- Three posts carry a plastic parts tray over a robot's deck. The tray must lift off together with its posts, without disturbing the deck.
- Datum: the aluminium plate under the deck.
- A plastic deck sheet lies on the plate, 4 mm thick, with a 31 mm hole at each post. It must carry no load.
- In each hole a steel peg stands on the plate, 10 mm across and 24 mm tall. The head of its M5 screw reaches 29 mm.
- The tray's flat underside lies 84 mm up and is bonded on.
- Loads on one post: 220 N down; 70 N up when all the load lies at the far rim; 25 N sideways in braking.
- The posts are in full view. 180 a year.

To spare the plastic sheet, the post's lower 4.2 mm are turned down to 30 mm. They pass through the 31 mm hole and stand on the metal plate. The 40 mm body above starts 0.2 mm clear of the sheet and hides the hole.

A 10.5 mm bore, 30 mm deep, slips over the peg and clears the screw head on top of it. One M5 set screw from the side, 16 mm above the plate, grips the peg. It holds against the 70 N lift, and slackening it frees the post without opening anything else.

The top is a plain face 38 mm across inside its chamfer, or 1,130 mm² for the adhesive. Even 70 N of pull is only 0.06 MPa there.

All surfaces but the side hole lie round one axis, so it is turned from 6061 bar and painted.

CAD program (build123d, mm):

```python
"""Tray post. z = 0 is the top of the deck sheet, 4 mm above the plate on which the post stands."""

from build123d import *

DECK_Z = 455
TRAY_Z = 539
TRAY_WALL = 4
POST_D = 40
PEG_D, PEG_L, PEG_SCREW_Z = 10, 24, 12
DECK_T = 4
ADD = Mode.ADD
CUT = Mode.SUBTRACT


def outline(points, plane=Plane.XY):
    return plane * Face(Wire.make_polygon(points))


def disc(d, z0, z1, mode=ADD, at=((0, 0),), plane=Plane.XY):
    """Round bosses or holes from z0 to z1."""
    add([Solid.make_cylinder(d / 2, abs(z1 - z0), Plane(plane.location * Pos(x, y, min(z0, z1)))) for x, y in at], mode=mode)


def chamfered(profile):
    """A turned section: (diameter, z) or (diameter, z, chamfer) at each corner; gives (r, z)."""
    points, out = [Vector(p[0] / 2, p[1]) for p in profile], []
    for k, (p, corner) in enumerate(zip(points, profile)):
        out += [p + (points[(k + way) % len(points)] - p).normalized() * corner[2] for way in (-1, 1)] if len(corner) > 2 else [p]
    return [(p.X, p.Y) for p in out]


def turned(profile, plane=Plane.XY):
    return Solid.revolve(plane * outline(chamfered(profile), Plane.XZ), 360, Axis(plane.origin, plane.z_dir))


def post_section():
    top = TRAY_Z - TRAY_WALL - DECK_Z
    return [(0, -DECK_T), (POST_D - 10, -DECK_T, 0.5), (POST_D - 10, 0.2), (POST_D, 0.2, 0.5), (POST_D, top, 1), (0, top)]


with BuildPart() as post:
    add(turned(post_section()))
    add(turned([(0, 0), (PEG_D + 0.5, 0), (PEG_D + 0.5, PEG_L + 6), (0, PEG_L + 9.2)], Plane.XY.offset(-DECK_T)), mode=CUT)
    disc(5, 0, POST_D / 2, CUT, [(0, PEG_SCREW_Z)], Plane.YZ)

result = post.part
```
